Where a motor's power cable enters its plastic outlet, a nut squeezes a rubber sleeve round the jacket. Take z = 0 at the root of the outlet's threaded spigot, z along the cable and away from the outlet.

- Spigot: male M10 × 1, moulded, 4 mm long.
- Sleeve: rubber, 8.9 mm outside and 4.5 mm long, standing on the spigot's end. Its far edge is coned over the last 0.8 mm. It needs about 0.5 mm of squeeze.
- Cable: 7 mm across.
- The motor's flat case runs parallel to the cable, 6.6 mm below its middle, so the nut must fit within that radius at any angle.
- It is tightened with an ordinary spanner before the outlet is mounted.
- The shop's moulds can't unscrew a thread.
- IP54, 100 °C, flame-retardant; 20,000 a year.

The case lies only 6.6 mm from the cable's middle, so everything here is about thin walls. The widest part is a round collar of 12.4 mm, which clears the case by 0.4 mm.

The thread sits under that collar. With play it opens to 10.2 mm, leaving about 1 mm of wall. Flats of 11 mm there would leave only 0.4 mm, so the hexagon starts at z = 5.2, beyond the thread, where the bore is about 9 mm. It is 3 mm long and fits an 11 mm spanner.

Past the thread the bore holds the sleeve and closes in a cone to 7.2 mm at z = 8. The sleeve has 4 mm of room for its 4.5 mm, which gives the squeeze. The cone presses the rubber into the jacket.

PA6-GF30 V0 is moulded on a plain core that pulls straight out. The thread is then chased on a lathe, since the mould can't release one.

The model, in CadQuery:

```python
"""Gland nut."""

import math
import cadquery as cq

DRAFT = 1
GLAND_THREAD = 10
GLAND_PITCH = 1
GLAND_BORE = 7.2
GLAND_DEPTH, GLAND_PLAY = 0.5, 0.1  # the thread's depth, and its play in radius
NUT_STEPS, NUT_AF = [(12.4, 5.2), (12.2, 8.2), (10.6, 9.2)], 11  # each step's diameter and end; the flats take an 11 mm spanner
NUT_EDGE = 0.6
NUT_THREAD, NUT_ROOM_D, NUT_ROOM = 4.7, 9.1, 8
NUT_CONE = 0.8


def slope(degrees):
    return math.tan(math.radians(degrees))


def half_section(*points):
    """The outline of a round feature, from its (radius, z) corners."""
    return cq.Workplane("XZ").polyline(points).close()


def gland_thread(play, length):
    """The solid of the gland's male thread, from z = 0 at the spigot's root, and larger in radius by the play."""
    crest, root, p = GLAND_THREAD / 2 + play, GLAND_THREAD / 2 + play - GLAND_DEPTH, GLAND_PITCH
    tip, flank = (p / 2 - GLAND_DEPTH * slope(30)) / 2, (GLAND_DEPTH + 0.1) * slope(30)
    path = cq.Wire.makeHelix(p, p, crest)
    turn = half_section(
        (root - 0.1, -tip - flank), (crest, -tip), (crest, tip), (root - 0.1, tip + flank)
    ).sweep(path, isFrenet=True)
    thread = (
        cq.Workplane("XY", origin=(0, 0, -3 * p))
        .circle(root)
        .extrude(length + 6 * p)
        .rotate((0, 0, 0), (0, 0, 1), 45)
    )
    for k in range(-1, math.ceil(length / p) + 1):
        thread = thread.union(turn.translate((0, 0, k * p)))
    return thread.intersect(cq.Workplane("XY").circle(GLAND_THREAD).extrude(length))


def nut_moulding():
    """The gland nut as it leaves the mould."""
    (collar_d, collar), (grip_d, grip), (tip_d, tip) = NUT_STEPS
    body = half_section(
        (0, 0),
        (collar_d / 2 - NUT_EDGE, 0),
        (collar_d / 2, NUT_EDGE),
        (collar_d / 2 - collar * slope(DRAFT), collar),
        (0, collar),
    ).revolve(360, (0, 0, 0), (0, 1, 0))
    flats = (
        cq.Workplane("XY", origin=(0, 0, collar))
        .polygon(6, NUT_AF / math.cos(math.radians(30)))
        .extrude(grip - collar)
    )
    hexagon = (
        cq.Workplane("XY", origin=(0, 0, collar))
        .circle(grip_d / 2)
        .extrude(grip - collar)
        .intersect(flats)
    )
    end = half_section(
        (0, grip), (tip_d / 2, grip), (tip_d / 2 - 0.2, tip), (0, tip)
    ).revolve(360, (0, 0, 0), (0, 1, 0))
    room_section = (
        cq.Sketch()
        .polygon([
            (0, 0),
            (NUT_ROOM_D / 2 + GLAND_DEPTH, 0),
            (NUT_ROOM_D / 2, GLAND_DEPTH),
            (NUT_ROOM_D / 2 - 0.1, NUT_ROOM - NUT_CONE),
            (GLAND_BORE / 2, NUT_ROOM),
            (GLAND_BORE / 2 - 0.02, tip),
            (0, tip),
            (0, 0),
        ])
        .vertices(cq.selectors.NearestToPointSelector((NUT_ROOM_D / 2 - 0.1, NUT_ROOM - NUT_CONE, 0)))
        .fillet(0.5)
    )
    room = cq.Workplane("XZ").placeSketch(room_section).revolve(360, (0, 0, 0), (0, 1, 0))
    return body.union(hexagon).union(end).cut(room)


result = nut_moulding().cut(gland_thread(GLAND_PLAY, NUT_THREAD))
```
